A 15 mm wide HTD 5M toothed belt drives a mill-drill's spindle at 2,500 rpm from an 18-tooth pulley on a 5,000 rpm motor, and the spindle's own pulley is wanted, 3,000 a year. It fits a 30 mm shaft with an 8 mm key that stands out 3 mm; measured up from the 40 mm spacer on which it rests, the key lies from 5 to 25 mm, the belt from 3 to 18 mm, and a 42 mm clamping nut presses down at 33 mm. The cover leaves a radius of 36 mm free up to 21.5 mm and an opening of 48 mm diameter above that; the motor's pulley keeps the belt from climbing, but nothing yet keeps it from sinking, and the torque peaks at 2.8 N·m.

Halving the motor's speed takes 2 × 18 = 36 teeth. Pressing and sintering forms all the grooves in the die, which at 3,000 a year is cheaper than cutting them one pulley at a time.

The belt needs a flange below only. That also suits the die: with a second flange above, the toothed part could not be pushed out along its axis. The flange is 62 mm across and stands 1.2 mm above the belt's back. The teeth run from 2.5 to 20 mm, a little past the belt on both sides.

Above them the body shrinks to a 44 mm hub, which passes through the cover's opening with 2 mm to spare all round and carries the nut's pressure down to the spacer.

The keyway is broached after sintering and leaves at least 3.3 mm of hub over it. The key pushes with only 2.8/0.015 = 187 N. Tumbling and black oxide finish it.

The part in FreeCAD (millimetres):

```python
"""Spindle pulley. Its flange lies under the belt; the motor pulley's lies over it."""

import math

import FreeCAD as App
import Part
from FreeCAD import Vector

SPINDLE_KEY_W = 8  # DIN 6885 A
SPINDLE_KEY_WAY = 3.3  # how deep it lies in the hub
BEARING_BORE = 30
PULLEY_Z = 115
SPINDLE_NUT_Z = 148
BELT_PITCH = 5
SPINDLE_TEETH = 36
BELT_W = 15
BELT_CORD = 0.57
TOOTH_W = 3.1
TOOTH_H = 2.1
FLANGE_T = 2.5
PULLEY_L = SPINDLE_NUT_Z - PULLEY_Z
PULLEY_FLANGE_R = 31
PULLEY_HUB_R = 22


def keyway(bore_d, width, way, z0, z1):
    return Part.makeBox(bore_d / 2 + way, width, z1 - z0, Vector(0, -width / 2, z0))


def pulley_radius(teeth):
    return BELT_PITCH * teeth / math.pi / 2 - BELT_CORD


def pulley_teeth(teeth, z0, z1):
    """HTD 5M grooves."""
    radius = pulley_radius(teeth)
    bottom, top = radius - TOOTH_H, radius + TOOTH_H
    half = TOOTH_W / 2
    a = Vector(bottom + half, half, z0)
    b = Vector(bottom + half, -half, z0)
    c = Vector(top, -half, z0)
    d = Vector(top, half, z0)
    section = Part.Wire([
        Part.Arc(a, Vector(bottom, 0, z0), b).toShape(),
        Part.LineSegment(b, c).toShape(),
        Part.LineSegment(c, d).toShape(),
        Part.LineSegment(d, a).toShape(),
    ])
    groove = Part.Face(section).extrude(Vector(0, 0, z1 - z0))
    grooves = [groove.rotated(Vector(0, 0, 0), Vector(0, 0, 1), 360 * i / teeth) for i in range(teeth)]
    return Part.makeCylinder(radius, z1 - z0, Vector(0, 0, z0)).cut(grooves)


def spindle_pulley_body():
    face, flange, hub = BELT_W + 2 * FLANGE_T, PULLEY_FLANGE_R, PULLEY_HUB_R
    body = Part.makeCylinder(flange, FLANGE_T).multiFuse([
        pulley_teeth(SPINDLE_TEETH, FLANGE_T, face),
        Part.makeCylinder(hub, PULLEY_L - face, Vector(0, 0, face)),
    ]).removeSplitter()
    hub_foot = [
        e for e in body.Edges
        if isinstance(e.Curve, Part.Circle)
        and abs(e.Curve.Radius - hub) < 1e-4
        and abs(e.CenterOfMass.z - face) < 1e-4
    ]
    body = body.makeFillet(0.8, hub_foot)
    return body.cut(Part.makeCylinder(BEARING_BORE / 2, PULLEY_L))


pulley = spindle_pulley_body()
pulley = pulley.cut(keyway(BEARING_BORE, SPINDLE_KEY_W, SPINDLE_KEY_WAY, 0, PULLEY_L))

result = pulley
Part.show(result)
```
